This block joins cylinder, valves and bottle in a reagent pump. Z runs up from the bottle's rim (30 bore, 43 outside); the spout faces −X. A collar clamps the block at Z 2.3; it must seal yet swing.

A 19.2 mm glass cylinder presses in from Z 39. An axial inlet valve screws in below (M12 × 1), its 5 mm ball stopping at Z 7, beside a 4 mm return tube. From −X come the outlet spigot (10.2, Z 32, coned from X −4) and return spigot (6.2, Z 22, to X −8.5).

The cover (bore 30.3) has 8 mm keys at ±Y, Z 31 to 44, and an air hole at −Y, Z 24. Two sleeve lugs, 7.6 wide, Z 44.3 to 47, enter at ±Y, turn 45° and pull up with 40 N on 19 mm². Keys and lugs reach radius 13.2.

Water, ethanol, bleach, dilute acids; 2 bar; 8,000 a year.

One body has to seal on the bottle, carry the sleeve's pull and stand every reagent. I turn it from PTFE rod, since PTFE can't be injection moulded, then mill the keyways and drill the passages.

The 41.6 mm flange seals on the rim without a gasket and slips when the spout is swung. The cylinder's bore is 19 mm, 0.2 under the glass, and 15 mm deep.

The 3 mm riser stands 2.1 mm off the axis; on the axis, the rising ball would plug it. The return bore leans 8°. Its tube socket then stays clear of the inlet thread, while its upper end comes out behind the return spigot's tip. An upright bore would run into one or the other.

The keyways are open at the top, so they also let the lugs down to their groove. Above it stand 7 mm of PTFE. The lugs press with 40 / 19 = 2.1 MPa, and PTFE creeps, so this is to be tested.

The part in CadQuery (millimetres):

```python
"""Valve block. Its flange seals on the bottle's rim; two keyways take the cover's keys, and lead the sleeve's lugs to their groove"""

from math import cos, radians, sin, tan
import cadquery as cq

SNUG = 0.2
RIM_Z = 171
FLANGE_Z = 173.3
RETURN_Z = 193
VENT_Z = 195
OUTLET_Z = 203
SLEEVE_Z = 215.3
BLOCK_Z = 167
PORT_Z = 178
FLOOR_Z = 210
BLOCK_TOP = 225
NECK_BORE = 30
CYLINDER_D = 19
BLOCK_D, FLANGE_D, SPIGOT_D = 30, 41.6, NECK_BORE - 1
BAYONET_D = 26
BAYONET_W = 3
BAYONET_Z = SLEEVE_Z + 2.7
KEYWAY_W = 8
KEYWAY_Z = 202
PORT_D, PORT_THREAD, FINE = 12, 8, 1
RISER_D, RISER_X, RETURN_X, RETURN_BORE, RETURN_SLANT, VENT_Y, VENT_D = 3, 2.1, -10.5, 2.5, radians(8), -10.5, 2.5
OUTLET_D, OUTLET_DEPTH, RETURN_D, RETURN_DEPTH, TUBE_SOCKET = 10, 11, 6, 7.5, 8
PASSAGE = 2.5
RETURN_TUBE = (4, 0.7)


def spin(*points):
    """Revolves an outline of (r, z) about Z."""
    return cq.Workplane("XZ").polyline(points).close().revolve(360, (0, 0, 0), (0, 1, 0))


def drill(at, along, d, depth):
    """A hole with a point of 118 degrees."""
    at, along = cq.Vector(*at), cq.Vector(*along)
    point = cq.Solid.makeCone(d / 2, 0, 0.3 * d, at + along * depth, along)
    return cq.Workplane(obj=cq.Solid.makeCylinder(d / 2, depth, at, along).fuse(point))


BLOCK_HOLES = [((-BLOCK_D / 2, 0, OUTLET_Z - RIM_Z), (1, 0, 0), OUTLET_D, OUTLET_DEPTH),
               ((-BLOCK_D / 2, 0, RETURN_Z - RIM_Z), (1, 0, 0), RETURN_D, RETURN_DEPTH),
               ((RISER_X, 0, FLOOR_Z - RIM_Z), (0, 0, -1), RISER_D, FLOOR_Z - PORT_Z + 1),
               ((-BLOCK_D / 2, 0, OUTLET_Z - RIM_Z), (1, 0, 0), PASSAGE, BLOCK_D / 2 + RISER_X),
               ((RETURN_X, 0, BLOCK_Z - RIM_Z), (0, 0, 1), RETURN_TUBE[0] - SNUG, TUBE_SOCKET),
               ((RETURN_X - TUBE_SOCKET / 2 * tan(RETURN_SLANT), 0, BLOCK_Z - RIM_Z), (sin(RETURN_SLANT), 0, cos(RETURN_SLANT)), RETURN_BORE, RETURN_Z - BLOCK_Z + 0.5),
               ((0, VENT_Y, BLOCK_Z - RIM_Z), (0, 0, 1), VENT_D, VENT_Z - BLOCK_Z + 1),
               ((0, -BLOCK_D / 2, VENT_Z - RIM_Z), (0, 1, 0), 1.5, BLOCK_D / 2 + VENT_Y)]

low, flange, port, floor, neck, top = (z - RIM_Z for z in (BLOCK_Z, FLANGE_Z, PORT_Z, FLOOR_Z, BAYONET_Z, BLOCK_TOP))
r = BLOCK_D / 2

block = spin((0, low), (SPIGOT_D / 2 - 0.5, low), (SPIGOT_D / 2, low + 0.5), (SPIGOT_D / 2, 0), (FLANGE_D / 2, 0), (FLANGE_D / 2, flange),
             (r, flange), (r, top - 1), (r - 1, top), (0, top))

groove = cq.Workplane("XY", origin=(0, 0, neck - BAYONET_W)).circle(r).circle(BAYONET_D / 2).extrude(BAYONET_W)
keyways = (
    cq.Workplane("XZ", origin=(0, -BAYONET_D / 2, top))
    .slot2D(2 * (BLOCK_TOP - KEYWAY_Z) + KEYWAY_W, KEYWAY_W, 90)
    .extrude(r)
    .mirror("XZ", union=True)
)
cylinder = spin((0, floor), (CYLINDER_D / 2, floor), (CYLINDER_D / 2, top - 1), (CYLINDER_D / 2 + 0.5, top), (0, top))
block = block.cut(groove).cut(keyways).cut(cylinder)

bottom = cq.Workplane("XY", origin=(0, 0, low))
block = block.cut(bottom.circle((PORT_D - FINE) / 2).extrude(port - low))
block = block.cut(bottom.circle(PORT_D / 2).extrude(PORT_THREAD))
for hole in BLOCK_HOLES:
    block = block.cut(drill(*hole))

result = block
```
